A ten-pole servo motor rotor has a core 170 mm long, built from sheets like this one: 340 to a motor, 1,020,000 a year. The core presses onto a 36.05 mm shaft seat and passes 62 N m to it. Outside it carries ten rows of flat-backed magnets, each 16 mm wide and 3.4 mm thick, glued on with a 0.05 mm film; over the magnets the rotor may measure 65.9 mm. The magnets' flux enters the core under one pole and leaves under the next. Speed is up to 4,000 rpm, with quick starts and stops, so needless mass is unwelcome. The rotor reaches about 110 °C.

A million equal flat sheets are stamped, from 0.5 mm M400-50A, which also keeps eddy currents small.

The outline has ten flats, 29.5 mm from the centre. Flat plus 0.05 mm of glue plus 3.4 mm of magnet makes 32.95 mm, half of the 65.9 mm allowed. Between the flats stand noses 1 mm high, 16.1 mm apart, which place each magnet while the glue sets and back it up sideways: at 62 N m the rows together push with 62 / 0.0295 = 2,100 N.

Ten 7 mm holes take about half a kilogram out of the core. They lie under the middle of each magnet, where the flux parts to left and right and little crosses them; between the poles, where all of it passes, the iron is whole. The bore is 36 mm, 0.05 mm tight on the shaft, so no keyway is needed to weaken the sheet or upset the balance.

The part in CadQuery (millimetres):

```python
"""Rotor lamination."""

import math
import cadquery as cq

PUNCH_R = 0.25  # corners of the laminations
SHEET = 0.5
POLES = 10
CORE_BORE = 36
CORE_FLAT = 29.5
CORE_NOSE = 1
CORE_HOLE, CORE_HOLE_CIRCLE = 7, 47
MAGNET_W = 16
GLUE_GAP = 0.05


def turn(point, angle):
    """A corner (x, y) turned about the origin."""
    c, s = math.cos(math.radians(angle)), math.sin(math.radians(angle))
    return (point[0] * c - point[1] * s, point[0] * s + point[1] * c)


def core_corners():
    """The rotor's outline: a flat for each magnet, between noses that locate it."""
    half = MAGNET_W / 2 + GLUE_GAP
    pole = [(CORE_FLAT + CORE_NOSE, -half), (CORE_FLAT, -half), (CORE_FLAT, half), (CORE_FLAT + CORE_NOSE, half)]
    return [turn(c, k * 360 / POLES) for k in range(POLES) for c in pole]


lamination = (
    cq.Workplane("XY")
    .polyline(core_corners())
    .close()
    .extrude(SHEET)
    .edges("|Z")
    .fillet(PUNCH_R)
    .faces(">Z")
    .workplane()
    .hole(CORE_BORE)
    .polarArray(CORE_HOLE_CIRCLE / 2, 0, 360, POLES)
    .hole(CORE_HOLE)
)

result = lamination
```
